- Carries one motor of a racing quadcopter and is the part a crash may break, so it must be cheap to replace.
- Datum: the craft's centre, r measured outward along the arm.
- Two plates clamp it from above and below out to r 36.8. An M3 screw passes at r 31.8. A 3 mm m6 pin at r 16.4 must stay in the arm when it is taken out.
- A screw head 5.7 across and 1.65 high hangs from the upper plate at r 21.6. It must not be touched.
- Motor: centre at r 110.3, on top. M3 holes on a 16 x 19 cross at 45° to the arm, either way round. A 7 mm clip turns below its face.
- Three 1.8 mm wires and light boards 8 wide lie along the arm.
- A 16 mm strap crosses the craft's centre at 45° to the arm. Stay 8.2 clear of its centreline.
- Load: 9 N up at the motor.
- No conducting dust in the shop.
- 6,000 a year.

With carbon ruled out by its dust, phenolic laminate needs depth for stiffness. I take 6 mm sheet, routed and then chamfered 0.5 mm on both faces. The shank is 10 mm wide, enough for the light boards, and the root is 12 mm. At the screw hole 9 N x 78.5 mm gives 13 MPa.

The root ends in a right-angled point whose flanks run 8.3 mm from the strap's centreline.

The pin hole is reamed to between 2.99 and 3.00 mm for a press of 0.002 to 0.018 mm. More would risk cracking the 0.57 mm web beside the screw-head recess. That recess is 6.2 mm across and 1.8 mm deep, so the arm never touches the head.

At the motor, four slots span both hole circles, so the cross fits either way. The pad's four lobes follow them, and an 8 mm hole clears the clip.

The model, in CadQuery:

```python
"""Arm."""

import math
import cadquery as cq

MOTOR_SQUARE = 156
POST_SQUARE = 45
STACK_SQUARE = 30.5  # the standard 30.5 x 30.5 M3 board pattern
REACH, POST_R, STACK_R = (side / math.sqrt(2) for side in (MOTOR_SQUARE, POST_SQUARE, STACK_SQUARE))
M3_HOLE = 3.2
POST_HOLE = 3.1  # a close fit on the arm screw
DOWEL_R = 16.4
DOWEL_TIGHT = 2.99
HEAD_HOLE, HEAD_DEPTH = 6.2, 1.8  # the arm clears the stack screw's head, so no blow reaches the boards through it
ARM_T, ARM_W, ARM_ROOT_W, ARM_EDGE = 6, 10, 12, 0.5
ARM_POINT, ARM_NOSE = 11.8, 3.2  # the root's flanks run square to the craft and leave the strap its way
ARM_TAPER = (36, 48)
PAD_D, LOBE_D, LOBE_R = 21, 10.4, 8.2
PAD_RELIEF = 8  # clears the shaft's clip
MOUNT_CROSS = (19, 16)  # the standard 16 x 19 M3 motor pattern


def arm_blank():
    root, shank = ARM_ROOT_W / 2, ARM_W / 2
    side = [(ARM_POINT + root, root), (ARM_TAPER[0], root), (ARM_TAPER[1], shank), (REACH, shank)]
    point = (ARM_POINT, 0)
    nose = cq.selectors.BoxSelector((ARM_POINT - 1, -root - 1, -1), (ARM_POINT + root + 1, root + 1, 1))
    taper = cq.selectors.BoxSelector((ARM_TAPER[0] - 1, -root - 1, -1), (ARM_TAPER[1] + 1, root + 1, 1))
    beam = (
        cq.Sketch()
        .polygon([point, *((x, -y) for x, y in side), *reversed(side), point])
        .vertices(nose)
        .fillet(ARM_NOSE)
        .reset()
        .vertices(taper)
        .fillet(20)
        .reset()
    )
    motor = cq.Workplane("XY", origin=(REACH, 0, 0))
    pad = motor.circle(PAD_D / 2).extrude(ARM_T)
    lobes = motor.polarArray(LOBE_R, 45, 360, 4).circle(LOBE_D / 2).extrude(ARM_T)
    return cq.Workplane("XY").placeSketch(beam).extrude(ARM_T).union(pad).union(lobes)


arm = arm_blank().faces("|Z").edges().chamfer(ARM_EDGE)

mount = cq.Workplane("XY", origin=(REACH, 0, 0))
relief = mount.circle(PAD_RELIEF / 2).extrude(ARM_T)
slots = (
    mount.polarArray(sum(MOUNT_CROSS) / 4, 45, 360, 4)
    .slot2D((MOUNT_CROSS[0] - MOUNT_CROSS[1]) / 2 + M3_HOLE, M3_HOLE)
    .extrude(ARM_T)
)
arm = arm.cut(relief).cut(slots)

for r, d, depth in ((POST_R, POST_HOLE, ARM_T), (DOWEL_R, DOWEL_TIGHT, ARM_T), (STACK_R, HEAD_HOLE, HEAD_DEPTH)):
    arm = arm.cut(cq.Workplane("XY", origin=(r, 0, ARM_T)).circle(d / 2).extrude(-depth))

result = arm
```
